A robot's forearm has a small servo motor behind each cheek, and a plate on the cheek's outer face must hold it and let its toothed belt be tightened by 3 mm of travel along the forearm. From the motor's axis on that face, the cheek has four M4 threads, 60 mm apart along the forearm and 22 mm across, round a window 46 mm long; the motor comes from inside with a 30 mm pilot and two M4 screws on a 46 mm circle, at 45°; and the belt runs outside, its near edge 10.8 mm from the cheek. Rated torque pulls the belt with 28 N under a closed cover, and with two motors an arm 800 plates are needed a year.

Belt tension is set by sliding the motor, so the plate has four slots, each with 3 mm of travel for an M4 screw. Everything in it is a flat outline, and laser-cut S235 gives that directly, zinc plated against rust.

Thickness is caught between two needs. The motor's screws come from inside and thread into the plate itself, and 4 mm gives them nearly six turns of M4. The slot screws' heads then end 8 mm from the cheek, 2.8 mm under the belt; much thicker plate would bring them into it.

The plate measures 76 × 46 mm, which leaves about 4 mm of metal beyond the slots. Its centre hole is 30.2 mm, so the pilot locates the motor. The two motor threads are drilled and tapped in a jig after cutting.

CAD program (CadQuery, mm):

```python
"""Wrist motor plate."""

import cadquery as cq

CLEARANCE = {3: 3.4, 4: 4.5, 5: 5.5, 6: 6.6, 8: 9, 10: 11}  # ISO 273, medium

# An AC servo with brake and absolute encoder
SERVO_PILOT = 30
SERVO_HOLES = 46
SERVO_SCREW = 4

BELT_SLOT = 3
MOTOR_PLATE = (76, 46)
MOTOR_PLATE_T = 4
J6_PLATE_BOLTS = (60, 22)
J6_PLATE_BOLT_D = 4

slot_width = CLEARANCE[J6_PLATE_BOLT_D]

plate = (
    cq.Workplane("XY")
    .box(*MOTOR_PLATE, MOTOR_PLATE_T, centered=(True, True, False))
    .edges("|Z")
    .fillet(8)
    .faces(">Z")
    .workplane()
    .hole(SERVO_PILOT + 0.2)
    .faces(">Z")
    .workplane()
    .rarray(*J6_PLATE_BOLTS, 2, 2)
    .slot2D(BELT_SLOT + slot_width, slot_width)
    .cutThruAll()
    .faces(">Z")
    .workplane()
    .polarArray(SERVO_HOLES / 2, 135, 360, 2)
    .hole(SERVO_SCREW)
)

result = plate
```
